This pinion takes a servo motor's torque into a reducer. All distances run from the motor's flange face toward the reducer.

The motor shaft is 19 mm in diameter and ends at 40 mm, with an M5 thread in its end. Its 6 mm key lies between 9 and 31 mm and stands 11.9 mm from the axis. A 22 mm shoulder ends at 5 mm. A lip seal for a 30 mm track sits at 8 to 15 mm, and the pinion goes in through it. From 41 mm on, the reducer's bore is 32 mm.

The pinion drives two gears of 36 teeth, module 1.5, 20°, profile shift −0.3. Their axes are 36 mm from ours, their teeth at 98 to 108 mm. Peak torque is 8.5 N m, top speed 4,440 rpm, in grease. There is room up to 115 mm. We need 3,000 a year.

The centre distance leaves 12 teeth. A shift of +0.3 suits the mating gears and keeps so few teeth from being undercut. The face is 12 mm wide, 2 more than theirs. At 21.9 mm over the tips, the teeth pass the 30 mm seal. The hub behind them has to open its lip. A plain 0.5 mm chamfer would start at 29 mm, about the size of the free lip or larger, and could cut or fold it. So the hub's leading edge has a smooth lead-in, free of burrs, from 27 to 30 mm over a length of 4 mm; the hub is still solid there.

Teeth and seal track both need a hard skin over a tough core, so the piece is 16MnCr5: turned, hobbed, carburised and ground. Behind the teeth the stem drops to 14 mm, below their 15.15 mm root, so that the hob runs out. Even with its 5.5 mm hole, the stem twists at only 16 MPa.

The hub is 30 mm for the seal and bored 19 mm for the shaft. At the bore's foot a groove of 25.5 mm, 5 mm wide, gives the keyway broach and the grinding wheel a place to end. It leaves a 2.25 mm wall, so the case has to stay shallow. An M5 screw through the stem pulls the pinion onto the shaft.

The part in build123d (millimetres):

```python
"""Main input gear. z runs from the reducer's carrier face toward the motor, whose flange face is at z = 117."""

from math import acos, cos, degrees, pi, radians, sin, tan
from typing import NamedTuple
from build123d import *

CLEAR = {3: 3.4, 4: 4.5, 5: 5.5, 6: 6.6, 8: 9, 10: 11, 14: 15.5, 16: 18}  # clearance holes


class Seat(NamedTuple):
    """A round machined seat: its floor, its diameter, the height of the cut, the opening that is there before, and the height of its chamfered mouth."""

    floor: Plane
    d: float
    height: float
    open_d: float = 0
    mouth: float = 0


class Turned(NamedTuple):
    """A turned piece along z: where it starts, and its outer and inner steps as (diameter, where the step ends)."""

    start: float
    outside: list
    inside: list = ()
    edge: float = 0.5

    @property
    def end(self):
        return self.outside[-1][1]

    def line(self, side):
        """The outer (1) or inner (-1) line as (radius, z), with a lead-in on every corner that stands out."""
        steps, points, z0 = self.outside if side > 0 else self.inside, [], self.start
        for k, (d, z1) in enumerate(steps):
            before = side * (d - steps[k - 1][0]) / 2 if k else d
            after = side * (d - steps[k + 1][0]) / 2 if k + 1 < len(steps) else d
            a, b = (min(self.edge, rise / 2, (z1 - z0) / 3) if rise > 0 and d else 0 for rise in (before, after))
            points += [(d / 2 - side * a, z0), (d / 2, z0 + a)] if a else [(d / 2, z0)]
            points += [(d / 2, z1 - b), (d / 2 - side * b, z1)] if b else [(d / 2, z1)]
            z0 = z1
        return points or [(0, self.start), (0, self.end)]


class Cycloid(NamedTuple):
    """A two-stage cycloidal reducer. z runs from the carrier's face toward the motor."""

    flange_d: float
    pilot_d: float
    carrier_d: float
    flange_z: float
    seat_z: float
    length: float
    case_circle: float
    case_screw: int
    carrier_circle: float
    carrier_screw: int
    module: float
    pinion_teeth: int

    @property
    def crank_x(self):
        return self.module * self.pinion_teeth * (1 + SPUR_RATIO) / 2

    @property
    def waist_d(self):
        return 2.5 * self.crank_x + 4

    @property
    def case_points(self):
        return ring(self.case_circle, 16, 11.25)

    @property
    def carrier_points(self):
        return [polar(self.carrier_circle / 2, side + a) for side in (90, 270) for a in (-32, 0, 32)]


class Motor(NamedTuple):
    """An AC servo motor with brake and encoder. z runs from the flange's face to the rear."""

    square: float
    corner_d: float
    flange: float
    circle: float
    screw: int
    pilot_d: float
    pilot_h: float
    shaft_d: float
    shaft_l: float
    body_d: float
    rotor_d: float
    stator_z: float
    brake_z: float
    encoder_d: float
    length: float

    @property
    def points(self):
        return ring(self.circle, 4, 45)


def polar(r, angle):
    return r * cos(radians(angle)), r * sin(radians(angle))


def ring(d, count, first=0):
    return [polar(d / 2, first + 360 * k / count) for k in range(count)]


def face(way, x=0, y=0, z=0):
    """The plane through a point that looks along +x, -y and so on. Its own x is y on the x faces, and x on the others."""
    normal = [(1 if way[0] == "+" else -1) * (way[1] == a) for a in "xyz"]
    return Plane((x, y, z), (0, 1, 0) if way[1] == "x" else (1, 0, 0), normal)


MIDDLE = [(0, 0)]
LEAD_IN = 0.5
SPUR_RATIO = 3
SHIFT = 0.3
BACKLASH = 0.08
LARGE = Cycloid(flange_d=190, pilot_d=160, carrier_d=135, flange_z=30, seat_z=54, length=76, case_circle=175, case_screw=8, carrier_circle=100, carrier_screw=14, module=1.5, pinion_teeth=12)
GEAR_Z0, GEAR_Z1 = 7, 19
MOTOR_Z = 117
INPUT_SEAL = (30, 45, 7)
SEAL_LEAD_D, SEAL_LEAD_LENGTH = 27, 4  # a cone on the hub's leading edge, which opens the lip of the fitted seal
MAIN_MOTOR = Motor(square=130, corner_d=165, flange=12, circle=145, screw=8, pilot_d=110, pilot_h=6, shaft_d=19, shaft_l=40, body_d=120, rotor_d=62, stator_z=115, brake_z=152, encoder_d=72, length=195)
MAIN_KEY, MAIN_KEYWAY, MAIN_KEYWAY_Z, INPUT_GEAR_END = 6, 12.3, 81, 110  # DIN 6885 on a shaft of 19
RELIEF_D, RELIEF_Z, RELIEF_CORNER = 25.5, 82, 0.5  # a groove at the foot of the input gear's bore, in which the keyway and the ground fit run out


def oblong(plane, length, width, radius=0, at=MIDDLE):
    with BuildSketch(plane) as sketch:
        with Locations(*at):
            if 2 * radius >= min(length, width):
                SlotOverall(max(length, width), min(length, width), rotation=90 * (width > length))
            elif radius:
                RectangleRounded(length, width, radius)
            else:
                Rectangle(length, width)
    return sketch.sketch


def discs(plane, d, at=MIDDLE):
    with BuildSketch(plane) as sketch:
        with Locations(*at):
            Circle(d / 2)
    return sketch.sketch


def spin(points, plane=Plane.XY, radius=0, mode=Mode.ADD):
    """Revolves (radius, height) points about the plane's z; corners off the axis are rounded if a radius is given."""
    with BuildSketch(Plane(plane.origin, plane.x_dir, -plane.y_dir)) as sketch:
        Polygon(*points, align=None)
        if radius:
            fillet([v for v in sketch.vertices() if v.X > 1e-6], radius)
    revolve(sketch.sketch, Axis(plane.origin, plane.z_dir), mode=mode)


def turn(piece):
    spin(piece.line(1) + piece.line(-1)[::-1])


def tube(outside, inside, z0, z1, mode=Mode.ADD):
    spin([(inside / 2, z0), (outside / 2, z0), (outside / 2, z1), (inside / 2, z1)], mode=mode)


def machine(*cuts):
    for cut in cuts:
        sketch = discs(cut.floor, cut.d) if isinstance(cut, Seat) else oblong(cut.floor, cut.length, cut.width, cut.radius)
        extrude(sketch, cut.height, mode=Mode.SUBTRACT)
        if isinstance(cut, Seat) and cut.mouth:
            spin([(0, -0.6), (cut.d / 2 - 0.1, -0.6), (cut.d / 2 + LEAD_IN + 0.1, 0.1), (0, 0.1)], cut.floor.offset(cut.mouth), mode=Mode.SUBTRACT)


def spur_outline(plane, module, teeth, shift):
    """Involute teeth of 20 degrees, one of them on +x."""
    pressure = radians(20)
    pitch = module * teeth / 2
    base, tip, root = pitch * cos(pressure), pitch + module * (1 + shift), pitch - module * (1.25 - shift)
    half = (module * (pi / 2 + 2 * shift * tan(pressure)) - BACKLASH) / (2 * pitch) + tan(pressure) - pressure
    low = max(base, root + 0.05)
    radii = [low + (tip - low) * f for f in (0, 0.12, 0.35, 0.65, 1)]
    flank = [(r, degrees(half - tan(acos(base / r)) + acos(base / r))) for r in radii]
    step, foot = 360 / teeth, flank[0][1] + degrees(0.1 * module / pitch)
    with BuildSketch(plane) as sketch:
        with BuildLine():
            for middle in (k * step for k in range(teeth)):
                for side in (-1, 1):
                    Line(polar(root, middle + side * foot), polar(low, middle + side * flank[0][1]))
                    Spline([polar(r, middle + side * a) for r, a in flank])
                ThreePointArc(polar(tip, middle - flank[-1][1]), polar(tip, middle), polar(tip, middle + flank[-1][1]))
                ThreePointArc(polar(root, middle + foot), polar(root, middle + step / 2), polar(root, middle + step - foot))
        make_face()
    return sketch.sketch


def input_gear_blank(reducer):
    tip = reducer.module * (reducer.pinion_teeth + 2 + 2 * SHIFT)
    neck = round(tip - 4.5 * reducer.module - 1)
    return Turned(GEAR_Z0, [(tip, GEAR_Z1), (neck, 66), (INPUT_SEAL[0], INPUT_GEAR_END)], [(CLEAR[5], MOTOR_Z - MAIN_MOTOR.shaft_l), (MAIN_MOTOR.shaft_d, INPUT_GEAR_END)])


def keyway(width, reach, z0, z1):
    extrude(oblong(face("+z", reach / 2, 0, z0), reach, width), z1 - z0, mode=Mode.SUBTRACT)


reducer = LARGE

blank = input_gear_blank(reducer)
front = Plane.XY.offset(GEAR_Z0)
(hole, floor), (bore, end) = blank.inside
with BuildPart() as part:
    turn(blank._replace(outside=[(blank.outside[0][0], blank.outside[1][1]), blank.outside[2]], inside=()))
    tube(INPUT_SEAL[0], blank.outside[1][0], GEAR_Z1, blank.outside[1][1], Mode.SUBTRACT)
    lead, hub = SEAL_LEAD_D / 2, blank.outside[1][1]
    spin([(lead, hub), (INPUT_SEAL[0] - lead, hub), (INPUT_SEAL[0] - lead, hub + 2 * SEAL_LEAD_LENGTH)], mode=Mode.SUBTRACT)  # the cut runs on as far again outside the hub
    machine(Seat(Plane.XY.offset(floor), bore, end - floor, mouth=end - floor), Seat(front, hole, floor))
    spin([(0, floor), (RELIEF_D / 2, floor), (RELIEF_D / 2, RELIEF_Z), (0, RELIEF_Z)], radius=RELIEF_CORNER, mode=Mode.SUBTRACT)
    extrude(discs(front, 26) - spur_outline(front, reducer.module, reducer.pinion_teeth, SHIFT), GEAR_Z1 - GEAR_Z0, dir=(0, 0, 1), mode=Mode.SUBTRACT)
    keyway(MAIN_KEY, MAIN_KEYWAY, MAIN_KEYWAY_Z, blank.end)

result = part.part
```
